Design the housing that hangs a tugger's two-wheel drive box from its steering shaft and lets the box rock sideways. Heights are above the floor.

It is welded under a plate whose lower face is at 121 and which has a 78 mm hole. The shaft's 60 mm head sits inside, from 38 to 70. A fore-and-aft pin at height 54 passes through the head and two bronze bushes. These are 22.04 mm outside for pressing in, with 28 mm flanges between head and housing; the flanges' outer faces are 74.2 apart.

Above the head is a spring seat, 75 mm across, from 76 to 87. The housing should touch it at about 2.5° of rock, as the stop. Motors leave 101 mm between them, fore and aft. Stay above 33.

The pin brings 630 N down, and up to 745 N on one bush when pulling. 150 a year.

The work is round except at the bushes, so I turn it from S235 tube, 89 mm outside. That fits between the motors and welds readily to the plate.

The upper bore is 78 mm. It leaves 1.5 mm round the spring seat, whose top edge is 33 mm above the pin. The two meet at about 2.7°, so no separate stop is needed.

Below height 72 the bore narrows to 74 mm for a thicker wall. A flat flange cannot seat on a curved bore, so two flats are milled, 74.2 mm apart and 29 wide, in a pocket 43 wide with 7 mm corners, open from below. The wall behind them is up to 7.4 mm thick, which gives the bushes their grip.

The foot is at 36. The two 22 mm bush seats are drilled and reamed in line after welding, because the weld would pull them out of line. Cup and plate are then zinc plated together.

CAD program (CadQuery, mm):

```python
"""Cup."""

import cadquery as cq

BOX_Z = (33, 121)
CUP_D, CUP_BORE, CUP_FOOT, CUP_SEATS, CUP_POCKET, CUP_STEP = 89, 78, 36, 74, (43, 7), 72
ROCK_Z = 54
ROCK_BUSH = 22

cup = (
    cq.Workplane("XY", origin=(0, 0, CUP_FOOT))
    .circle(CUP_D / 2)
    .circle(CUP_SEATS / 2)
    .extrude(BOX_Z[1] - CUP_FOOT)
    .faces("<Z")
    .edges()
    .chamfer(0.5)
    .faces(">Z")
    .workplane()
    .circle(CUP_BORE / 2)
    .cutBlind(CUP_STEP - BOX_Z[1])
)

# flat seats for the bushes' flanges
pocket_width, pocket_radius = CUP_POCKET
seats = (
    cq.Workplane("XY", origin=(0, 0, CUP_FOOT))
    .rect(CUP_SEATS + 0.2, pocket_width)
    .extrude(CUP_STEP - CUP_FOOT + 1)
    .edges("|Z")
    .fillet(pocket_radius)
)
bushes = (
    cq.Workplane("YZ", origin=(0, 0, ROCK_Z))
    .circle(ROCK_BUSH / 2)
    .extrude(CUP_D, both=True)
)

result = cup.cut(seats).cut(bushes)
```
